- Spreads the light of six LEDs into one even line round the nose, or the tail, of a small drone.
- Datum: craft's centre at ground level; y along the craft, z up; mm.
- Opening: between a lower shell's rim at z 19.2 and an upper shell's rim at z 22.5. Both rims are 1.1 thick and follow one outline: half width 14.3, with a half-ellipse end 16.5 long that reaches 37.6 from the centre.
- Side walls of the frame begin 22.4 from the centre.
- A deck lies above, underside z 23.9.
- LEDs: faces on a radius of 9.8 about a point 23 from the centre, 30° apart, from z 20.3 to 22.3.
- It must stay in place when the shells close, with no fixing to be seen.
- 400,000 a year.

The LEDs are about 5 mm apart and, near the tip, about 4.7 mm behind the face, so clear plastic would show them as dots. Milky PC about 2.2 mm thick spreads them.

The two shells trap the piece. A web 1 mm thick runs 0.9 mm past the band, up and down, behind both rims. It stands 0.15 mm inside their walls, and its top clears the deck by 0.5 mm. No screw or glue is needed.

The visible face swells to 0.05 mm proud at z 21.8 and falls away above and below. The mould's halves part at that crest, and the visible face and the web's back draw freely. Upright outer faces on the web would drag in the mould, so they lose 0.02 mm toward its top and bottom edges, which is 1° of draft. Ends that followed the frame's leaning walls all the way up would lean 0.02 mm the wrong way above the crest, and drag too. So there they lean back by 0.8°, the same as below it, and at the web's top each end stands 0.02 mm further from the craft's centre than at the crest. The top edge leaves 0.15 mm under the upper rim, so the diffuser never holds the shells apart. Its ends stop 0.15 mm short of the frame's walls up to the crest, and 0.2 mm short at the web's top.

CAD program (CadQuery, mm):

```python
"""End diffuser."""

import cadquery as cq

PLAY = 0.15  # between two mouldings, or round a bought part
BAND_LOW = 19.2
BAND_TOP = 22.5
DECK = 25
BAND = (14.3, 37.6, 16.5)
SADDLE = [(22.4, BAND_LOW - 2), (22.3, 24.2), (21.2, DECK)]  # (y, z) of the frame's share of the flank
WEB_T, WEB_INSET, WEB_LAP = 1.0, 1.25, 0.9
BAND_CREST = 21.8


def plan(z, half, nose, end, inset=0):
    """The nose half of the body's outline at one level: straight flanks and a half ellipse."""
    x, y = half - inset, end - nose
    arc = cq.Edge.makeEllipse(
        end - inset, x, cq.Vector(0, y, z), cq.Vector(0, 0, 1), cq.Vector(0, -1, 0), -90, 90
    )
    corners = [cq.Vector(*p) for p in ((x, y, z), (x, 0, z), (-x, 0, z), (-x, y, z))]
    lines = [cq.Edge.makeLine(a, b) for a, b in zip(corners, corners[1:])]
    return cq.Wire.assembleEdges([arc, *lines])


def band(*levels):
    """A straight-sided solid on the light band's outline, through levels of (z, inset)."""
    wires = [plan(z, *BAND, inset) for z, inset in levels]
    return cq.Workplane(obj=cq.Solid.makeLoft(wires, True))


def saddle(grow=0):
    """The stretch of the body between nose and tail bands, where the wings join."""
    points = [(y + grow, z) for y, z in SADDLE] + [(-y - grow, z) for y, z in SADDLE[::-1]]
    return cq.Workplane("YZ").polyline(points).close().extrude(20, both=True)


def make_end_diffuser():
    diffuser = band((BAND_LOW, 0.35), (BAND_LOW + 0.6, 0.05), (BAND_CREST, -0.05), (BAND_TOP - PLAY, 0.2))
    # laps behind both shells, with 1 degree of draft
    web = band(
        (BAND_LOW - WEB_LAP, WEB_INSET + 0.02),
        (BAND_LOW + 0.2, WEB_INSET),
        (BAND_TOP - 0.2, WEB_INSET),
        (BAND_TOP + WEB_LAP, WEB_INSET + 0.02),
    )
    core = band(
        (BAND_LOW - 2, WEB_INSET + WEB_T),
        (BAND_CREST, WEB_INSET + WEB_T + 0.05),
        (BAND_TOP + 2, WEB_INSET + WEB_T),
    )
    middle = saddle(PLAY)
    return (
        diffuser.union(web)
        .cut(core)
        .cut(middle)
        # above the crest the ends lean back, so that the mould's upper half draws
        .cut(middle.mirror("XY", (0, 0, BAND_CREST)))
    )


result = make_end_diffuser()
```
